In a metering pump's screw drive, this part holds a pair of angular contact bearings (22 outside, 13.5 to 14 wide together) over a flat motor plate, with their lower face 20.5 mm above it, and passes on 880 N of thrust downward and 100 N upward. The plate has a Ø32 register 3.5 deep on the axis and four 4.5 mm holes on a 47 mm square, screwed from below; a Ø19 coupling turns inside up to 15.5 mm above the plate, its upper set screw at 12 mm needs a key from the front, and a 13 mm lock nut under the bearings is tightened from below before mounting. A Ø40 clamp ring with three M3 screws on a 31 mm circle must press on the outer races without touching this part, a sensor mount stands 30 mm from the axis on one side, and 600 are needed a year.

The bearings must run true to the register, so this is a turned part in 6061-T6, with its flange milled square afterwards.

The bearing seat is Ø22 and 13.4 deep. Even a 13.5 pair stands proud, so the clamp ring always lands on the races. The 880 N goes into a shoulder 3 thick, bored 19.5 so that a socket reaches the lock nut. Shear where it meets the Ø24 bore is 880 / (π x 24 x 3) = 3.9 MPa.

That Ø24 bore clears the coupling by 2.5 all round, and a Ø8 side hole at 12 mm lets the key in. The barrel is Ø40, which leaves 3 mm of metal on each side of the M3 threads. The flange is 56 square and 6 thick, tapped M4 right through, and stays 2 mm clear of the sensor mount. A 3 mm pilot enters the register without reaching its floor.

The part in build123d (millimetres):

```python
"""Bearing housing. z = 0 lies on the motor plate."""

from build123d import *

M3 = (3, 0.5)
M4 = (4, 0.7)
M3_TAP = 7
FIT = 0.06  # play of a spigot in its register
POINT = 0.3  # length of a 118 degree drill's point, in diameters
MOTOR_Z = 47
PLATE_T = 7.5
PLATE_TOP = MOTOR_Z + PLATE_T
COUPLING_Z, COUPLING_D, COUPLING_L, COUPLING_SCREW = 50, 19, 20, 3.5
BEARING_Z = 75
BEARING_D = 22
BEARING_W = 7
PAIR_W = 2 * BEARING_W
BEARING_TOP = BEARING_Z + PAIR_W
HOUSING_D, HOUSING_SHOULDER, KEY_HOLE_D = 40, 19.5, 8
HOUSING_W, HOUSING_SQUARE, HOUSING_FLANGE_T, HOUSING_PILOT, HOUSING_PILOT_H = 56, 47, 6, 32, 3
BEARING_CAP_CIRCLE = 31
BEARING_NIP = 0.6  # the outer rings stand proud, even those of the narrowest pair to ISO 492, so that the cap clamps them
BASE = (Align.CENTER, Align.CENTER, Align.MIN)
TOP = (Align.CENTER, Align.CENTER, Align.MAX)


def lift(z):
    return Pos(0, 0, z)


def turn(angle):
    return Rot(0, 0, angle)


def outward(angle, rise=0):
    """Points z away from the upright axis: so many degrees round from +x, and so many above level."""
    return turn(angle) * Rot(0, 90 - rise, 0)


def square(side):
    return GridLocations(side, side, 2, 2).local_locations


def circle(d, count, start=0):
    return PolarLocations(d / 2, count, start).local_locations


BEARING_CAP_SCREWS = circle(BEARING_CAP_CIRCLE, 3, 30)
SET_SCREWS = [lift(z) * outward(-90) for z in (COUPLING_SCREW, COUPLING_L - COUPLING_SCREW)]
KEY_HOLE = lift(COUPLING_Z - PLATE_TOP) * SET_SCREWS[1]  # the key's way through the bearing housing


def profile(*corners):
    """Half section of a round piece, from its (radius, z) corners; a third number rounds the corner."""
    with BuildSketch(Plane.XZ) as section:
        Polygon(*[corner[:2] for corner in corners], align=None)
        for r, z, *rounded in corners:
            if rounded:
                fillet(section.vertices().sort_by_distance((r, z))[0], *rounded)
    return section.sketch


def drilling(d, depth):
    """A blind hole down from z = 0, with the drill's point."""
    with BuildPart() as part:
        revolve(profile((0, 0), (d / 2, 0), (d / 2, -depth), (0, -depth - POINT * d)), Axis.Z)
    return part.part


def tapping(thread, depth):
    """A blind thread down from z = 0, drilled three pitches deeper."""
    d, pitch = thread
    with BuildPart() as part:
        Cylinder(d / 2, depth, align=TOP)
        add(drilling(d - pitch, depth + 3 * pitch))
    return part.part


r, pilot, seat, top = HOUSING_D / 2, (HOUSING_PILOT - FIT) / 2, BEARING_Z - PLATE_TOP, BEARING_TOP - BEARING_NIP - PLATE_TOP
room, corner = COUPLING_D / 2 + 2.5, 38
with BuildPart() as part:
    revolve(profile(
        (room, -HOUSING_PILOT_H), (pilot - 0.5, -HOUSING_PILOT_H), (pilot, 0.5 - HOUSING_PILOT_H), (pilot, 0),
        (corner, 0), (corner, HOUSING_FLANGE_T), (r, HOUSING_FLANGE_T), (r, top - 0.5), (r - 0.5, top),
        (BEARING_D / 2 + 0.4, top), (BEARING_D / 2, top - 0.4), (BEARING_D / 2, seat), (HOUSING_SHOULDER / 2, seat), (HOUSING_SHOULDER / 2, seat - 3), (room, seat - 3)), Axis.Z)
    Box(HOUSING_W, HOUSING_W, 4 * top, mode=Mode.INTERSECT)
    with Locations(*square(HOUSING_SQUARE)):
        Hole(M4[0] / 2)
    with Locations(*[lift(top) * p for p in BEARING_CAP_SCREWS]):
        add(tapping(M3, M3_TAP), mode=Mode.SUBTRACT)
    with Locations(KEY_HOLE):
        Cylinder(KEY_HOLE_D / 2, r + 1, align=BASE, mode=Mode.SUBTRACT)

result = part.part
```
